- One of two supports that carry a robot's raised display from its shoulders; 3,000 a year. The upper length is in plain view.
- Datum: the corner where its upright axis meets its sloping one. The slope runs inward, 41° below level.
- Display frame: two clamps for 25 mm round, 50 long, centred 695 and 870 above the datum. A shoulder stops the end at 900.
- Shoulder socket: 25.2 bore, from 100 to 150 down the slope. A 5.05 notch in its upper side, open toward the datum, must set depth and turn. The stop belongs 108 from the datum.
- Hand: a hollow half ball, 92 outside and 3 thick, centred on the datum and glued to the support; the upright leaves it through a 25.4 hole. Its open side faces down the slope, where a sleeve carries on from it. The two together must hide the bend.
- A 7 mm cable runs inside, bent no tighter than 25.
- Loads: 98 N down, and 90 N fore or aft at 810 height, at worst all on one support.

The clamps fix the outside at 25 mm, so wall and material are what I can choose. The worst section is at the socket's mouth, 66 mm below the datum: 90 N × 0.876 m = 79 N m. A 2 mm wall gives a section modulus of 770 mm³ and 102 MPa, if all of it is taken as bending. Stainless 304 yields at about 205 MPa, and it can be polished instead of painted.

One bend of 50 mm radius joins the two straight legs. It ends 23 mm from the corner, well short of the socket. The 21 mm bore passes the cable easily. The upright leg ends at 900 mm, on the frame's shoulder, and the sloping leg is 155 mm long.

A 4.98 mm reamed hole takes a pressed pin for the notch. It is drilled in the upper wall only, where a fore-and-aft push causes little bending stress.

CAD program (build123d, mm):

```python
"""Tube."""

from functools import cache
from math import cos, radians, sin, tan
from build123d import *

DRAFT = 1
HAND_REACH = 251
HAND_Z = 425
ARM_RISE = 41
TUBE_D, TUBE_WALL, TUBE_BEND, TUBE_ARM = 25, 2, 50, 155
DISPLAY_Z = 1235
SHOULDER_AT = 125
TUBE_PIN = (5, 8)
TUBE_PIN_Y = 17
TUBE_END_Y = 90


def peg(plane, d, length, start=0, draft=DRAFT):
    """A round that widens by its draft along the plane's z."""
    at = plane.offset(start)
    return Solid.make_cone(d / 2, d / 2 + length * tan(radians(draft)), length, at) if draft else Solid.make_cylinder(d / 2, length, at)


def on_arm(along, below=0):
    """Reach and height of a point so far in from the hand, and so far under the tube's axis."""
    c, s = cos(radians(ARM_RISE)), sin(radians(ARM_RISE))
    return HAND_REACH - along * c + below * s, HAND_Z - along * s - below * c


SHOULDER = Plane((on_arm(SHOULDER_AT)[0], 0, on_arm(SHOULDER_AT)[1]), (0, -1, 0), (-sin(radians(ARM_RISE)), 0, cos(radians(ARM_RISE))))  # at the shoulder socket's middle: y out along the tube
TUBE_UP = DISPLAY_Z + TUBE_END_Y - HAND_Z
TUBE_FOOT = (-TUBE_ARM * cos(radians(ARM_RISE)), -TUBE_ARM * sin(radians(ARM_RISE)))
TUBE_PIN_AXIS, TUBE_PIN_HOLE = Plane(Pos(-HAND_REACH, 0, -HAND_Z) * SHOULDER.location * Pos(0, TUBE_PIN_Y)), TUBE_PIN[0] - 0.02


@cache
def make_tube():
    """Bent inside the hand: it runs down through the sleeve to the shoulder."""
    with BuildPart() as tube:
        with BuildLine(Plane.XZ):
            FilletPolyline((0, TUBE_UP), (0, 0), TUBE_FOOT, radius=TUBE_BEND)
        with BuildSketch(Plane.XY.offset(TUBE_UP)):
            Circle(TUBE_D / 2)
            Circle(TUBE_D / 2 - TUBE_WALL, mode=Mode.SUBTRACT)
        sweep()
        add(peg(TUBE_PIN_AXIS, TUBE_PIN_HOLE, TUBE_D, draft=0), mode=Mode.SUBTRACT)
    return tube.part


result = make_tube()
```
